We need 2,000,000 a year of a conductor that takes a 2,500 V pulse, a few milliseconds long, from a spring contact to a liquid sample. Two face each other in a small single-use vessel, whose plastic is moulded round them.

Measure from the wetted face and the lower end. The contact face is parallel to the wetted face, 5.25 mm behind it. The spring presses there with up to 10 N, anywhere from 2.7 to 20.7 mm up. The liquid stands from 0.9 to 23.7 mm up, in a slot up to 9 mm wide, and must not creep round the wetted face's edges.

The contact face lies flush in the vessel's side. There the vessel is 12.39 mm wide, with 0.3 mm corner radii, and widens by 0.5° a side towards its middle. Up to 27 mm of height is free. The pair may weigh 7 g. It sees 25 kGy of gamma and is used once.

Every demand here is constant along the height, so one extruded profile, sawn to length, does the job. I use aluminium 6063-T6, deburred, polished and left bare, because an anodised skin would insulate.

An H section joins the two faces: two plates 1.5 mm thick and a 2 mm web. Its area is about 38 mm², so a 24 mm length weighs 2.5 g and the pair 5 g. The moulded plastic fills the channels and locks the piece sideways.

The wetted plate is 10.4 mm wide, so at least 0.7 mm of each edge lies buried beside a 9 mm slot. Its rear edges have 0.7 mm bevels, which also lie in the plastic. The contact plate follows the vessel's outline, including the 0.5° slope, to lie flush on three sides. The 24 mm length covers the contact's range and leaves 0.3 mm above the liquid.

The model, in CadQuery:

```python
"""Electrode. H section; x runs from the wetted face to the contact face."""

from math import radians, tan
import cadquery as cq

BODY_W = 12.5
CORNER_R = 0.3
FACE_DRAFT = 0.5  # front and back fall away from the mould's parting in their middle
GAP = 2  # between the wetted faces: 5 V/cm for each volt
ELECTRODE_L, PLATE_T = 24, 1.5
INNER_W, WEB_T = 10.4, 2  # wetted plate and web from front to back
BEVEL, ROOT_R = 0.7, 0.4
ELECTRODE_SPAN = (BODY_W - GAP) / 2


def lean(height, angle):
    """How far a face at that angle to the upright runs sideways over a height."""
    return height * tan(radians(angle))


half = BODY_W / 2
corner = half - lean(half, FACE_DRAFT)
inner_x = ELECTRODE_SPAN - PLATE_T
inner_y = half - lean(inner_x + GAP / 2, FACE_DRAFT)

contact_plate = (  # flush with the body on three sides
    cq.Workplane("XY")
    .polyline([
        (inner_x, -inner_y),
        (ELECTRODE_SPAN, -corner),
        (ELECTRODE_SPAN, corner),
        (inner_x, inner_y),
    ])
    .close()
    .extrude(ELECTRODE_L)
    .edges("|Z and >X")
    .fillet(CORNER_R)
)
wetted_plate = (  # its edges buried in the walls
    cq.Workplane("XY")
    .box(PLATE_T, INNER_W, ELECTRODE_L, centered=(False, True, False))
    .edges("|Z and >X")
    .chamfer(BEVEL)
    .edges("|Z")
    .fillet(CORNER_R)
)
web = cq.Workplane("XY").box(ELECTRODE_SPAN, WEB_T, ELECTRODE_L, centered=(False, True, False))

electrode = (
    wetted_plate.union(contact_plate)
    .union(web)
    .edges("|Z")
    .edges(cq.selectors.BoxSelector((0, -WEB_T, 0), (ELECTRODE_SPAN, WEB_T, ELECTRODE_L)))
    .fillet(ROOT_R)
)

result = electrode
```
